Please design the top rail for the left side of a guard. It spans two 38 mm square slotted posts whose facing sides are 873 apart; their slots are 8.2 wide between 3 mm lips, and a 7 mm key hole runs through each post in line with the rail. Zero is the front post's face. At 632 a third post stands under the rail, with an M8 thread in its top. At the same 632 a short side rail meets the inner face, with an M8 button-head screw already in its end that needs a 5 mm key; it carries a pane of about 1 kg. Two 6 mm panes in gaskets push up into the rail from below, one each side of the third post. The rail is level with the post tops, indoors, and we need ten a year.

Slots are needed underneath for the panes and on the inner face for the side rail's screw head, so the rail is the same kind of 38 mm T-slot profile as the posts, in 6063. It is sawn to 873, and both ends are tapped M8, 24 deep. A button screw in each end hooks behind a post's lips, so no bracket gets in the way of the panes.

Two holes cross at 632. The upright one is 9 mm and lets an M8 screw pass down into the third post. The level one is 7 mm and lets the key through to the side rail's screw. Because they cross, the side rail has to be tightened first; the post's screw then blocks the key's way.

The part in OpenSCAD (millimetres):

```openscad
/*
Left rail, drawn on end: z runs along it from the front post's face, x points to the inner face and y down.
*/

$fn = 96;
eps = 0.01;

CLEARANCE_M8 = 9;
TAP_DRILL_M8 = 6.8;

PROFILE = 38;
SLOT = 8.2;
SLOT_LIP = 3;
SLOT_ROOM = 19;
PROFILE_CORE = 15;
PROFILE_R = 3;
HALF = PROFILE / 2;
GUARD_FRONT = -62;
GUARD_REAR = 849;
SIDE_POST_Y = 589;
KEY_HOLE = 7;

LENGTH = GUARD_REAR - GUARD_FRONT - PROFILE;
SIDE_POST_Z = SIDE_POST_Y - GUARD_FRONT - HALF;

BACK = [90, 0, 0];
RIGHT = [0, 90, 0];

module slot_outline() {
    half_slot = [
        [SLOT / 2, HALF + eps],
        [SLOT / 2, HALF - SLOT_LIP],
        [SLOT_ROOM / 2, HALF - SLOT_LIP],
        [SLOT_ROOM / 2, HALF - SLOT_LIP - 3.5],
        [4.5, PROFILE_CORE / 2]
    ];
    polygon(concat(
        half_slot,
        [for (i = [len(half_slot) - 1 : -1 : 0]) [-half_slot[i][0], half_slot[i][1]]]
    ));
}

// The T-slot section.
module profile_outline() {
    difference() {
        offset(r = PROFILE_R)
            square(PROFILE - 2 * PROFILE_R, center = true);
        for (a = [0 : 90 : 270])
            rotate(a) slot_outline();
    }
}

// A length of T-slot profile along z, tapped at both ends.
module profile(length, d = 8) {
    difference() {
        linear_extrude(height = length) profile_outline();
        translate([0, 0, -eps])
            cylinder(d = TAP_DRILL_M8, h = length + 2 * eps);
        translate([0, 0, -eps])
            cylinder(d = d, h = 3 * d + eps);
        translate([0, 0, length - 3 * d])
            cylinder(d = d, h = 3 * d + eps);
    }
}

module cross_hole(z, way, d = KEY_HOLE) {
    translate([0, 0, z])
        rotate(way)
            cylinder(d = d, h = PROFILE + 2 * eps, center = true);
}

difference() {
    profile(LENGTH);
    cross_hole(SIDE_POST_Z, BACK, CLEARANCE_M8);
    cross_hole(SIDE_POST_Z, RIGHT);
}
```
